- Keeps an engine's exhaust heat off the hydraulic oil tank beside it and the painted roof above.
- Datum: the robot's middle at floor level; x aft, y right, z up.
- Silencer: a 124 mm cylinder along x from -170 to 310, centred at y 200, z 978.
- Exhaust manifold: below it, z 812 to 870.
- Threaded M8 bosses, faces at y 276: (x -120, z 978), (260, 978), (-150, 840), (130, 840).
- Oil tank: its wall at y 300, up to z 930.
- Roof: its underside at z 1,072 over x -200, rising aft.
- Silencer's outlet: 50 mm across, rises at x -68, y 220 to the tail pipe.
- Engine vibration, several hundred °C nearby. 40 a year.

Radiant heat is stopped by a bright sheet with air on both sides. 304 stays bright where paint would burn off, and 2 mm is stiff enough between four bosses.

The upright face lies on the bosses. That leaves 14 mm of air to the silencer and 22 mm to the tank. It runs from x -200 to 330 and from z 790 to 1,052, so it overlaps the silencer at both ends and reaches down past the manifold.

One fold turns the top inward to y 150, over most of the silencer's width and 10 mm above it, which screens the roof. The fold also stiffens the upper edge against vibration.

The silencer's outlet passes through a slot 64 mm wide, with nearly 7 mm free on each side. Laser cutting and one bend make the whole piece.

The model, in CadQuery:

```python
"""Heat shield. Bright stainless between the exhaust and the oil tank, its filler and the roof, with air on both sides."""

import cadquery as cq

CLEAR = {3: 3.4, 4: 4.5, 5: 5.5, 6: 6.6, 8: 9, 10: 11, 12: 13.5, 16: 17.5}

SKIN_T = 2
EXHAUST_X = -75
SHIELD_Y, SHIELD_X, SHIELD_Z = 276, (-200, 330), (790, 1052)
SHIELD_BOLTS = [(-120, 978), (260, 978), (-150, 840), (130, 840)]  # on the silencer, and on the manifold

(a, b), (low, top), y, pipe = SHIELD_X, SHIELD_Z, SHIELD_Y + SKIN_T, EXHAUST_X + 7
bend = 2 * SKIN_T  # outer radius of the fold

# folded sheet, drawn in the end view
part = (
    cq.Workplane("YZ", origin=(a, 0, 0))
    .moveTo(150, top)
    .lineTo(y - bend, top)
    .tangentArcPoint((y, top - bend), relative=False)
    .lineTo(y, low)
    .lineTo(y - SKIN_T, low)
    .lineTo(y - SKIN_T, top - bend)
    .tangentArcPoint((y - bend, top - SKIN_T), relative=False)
    .lineTo(150, top - SKIN_T)
    .close()
    .extrude(b - a)
)

# notch around the exhaust pipe
notch = (
    cq.Workplane("XY", origin=(pipe, (100 + 254) / 2, top - SKIN_T))
    .rect(64, 254 - 100)
    .extrude(SKIN_T)
    .edges("|Z")
    .fillet(20)
)
part = part.cut(notch)

# bolt holes
part = (
    part.copyWorkplane(cq.Workplane("XZ", origin=(0, SHIELD_Y, 0)))
    .pushPoints(SHIELD_BOLTS)
    .hole(CLEAR[8], SKIN_T)
)

result = part
```
